Design the rear closure of a battery cabinet that may stand against a wall, with parts at 545 V inside that a 12 mm finger must not reach. Heights are from the floor and widths from the centre line: the rear posts extend to 337 mm each side and have M5 threads at 322 mm, at 178, 849, 1,149 and 1,820 mm; a centre channel has two more at 714 and 1,305 mm. The roof is at 1,970 mm and the base's rear flange ends at 87 mm, but floor fixings enter through that flange up to 65 mm and must stay free. The panel needs a sound earth, and 600 are made a year.

Flanges would only push the cabinet away from the wall, so this is one flat sheet of 1 mm DC01 steel, 674 x 1,892 mm and about 10 kg. The posts and the centre channel behind it give the stiffness. Between screws it can still drum a little, which I accept.

It starts at 78 mm: 13 mm above the floor fixings, yet lapping the base flange by 9 mm, so no gap opens there. It ends level with the roof.

Ten button-head M5 screws hold it, four down each post and two in the channel. The 7 mm holes give 2 mm of freedom to line up ten threads over nearly two metres. Toothed washers under the heads make the earth connection, at points masked from the powder coat, and the heads stand out only 3.4 mm. With no bends or forms, laser cutting is the only shaping step.

CAD program (CadQuery, mm):

```python
"""Back panel."""

import cadquery as cq

HEIGHT = 1970
UNDERSIDE = 28
THIN_T = 1
POST_X = 337
PANEL_HOLE = 7
CENTRE_HOLES = [(0, 123 + 295.5 * i) for i in range(7)]
SEAM = (UNDERSIDE + HEIGHT) / 2
BACK_X, BACK_INSET, BACK_BOTTOM = 322, 150, 78

BACK_ROWS = (UNDERSIDE + BACK_INSET, SEAM - BACK_INSET, SEAM + BACK_INSET, HEIGHT - BACK_INSET)
BACK_SCREWS = [(x, z) for x in (-BACK_X, BACK_X) for z in BACK_ROWS] + CENTRE_HOLES[2:5:2]

# Flat, so that the cabinet can stand against a wall
result = (
    cq.Workplane("XZ", origin=(0, 0, (BACK_BOTTOM + HEIGHT) / 2))
    .rect(2 * POST_X, HEIGHT - BACK_BOTTOM)
    .extrude(-THIN_T)
    .edges("|Y")
    .fillet(3)
    .copyWorkplane(cq.Workplane("XZ"))
    .pushPoints(BACK_SCREWS)
    .circle(PANEL_HOLE / 2)
    .cutBlind(-THIN_T)
)
```
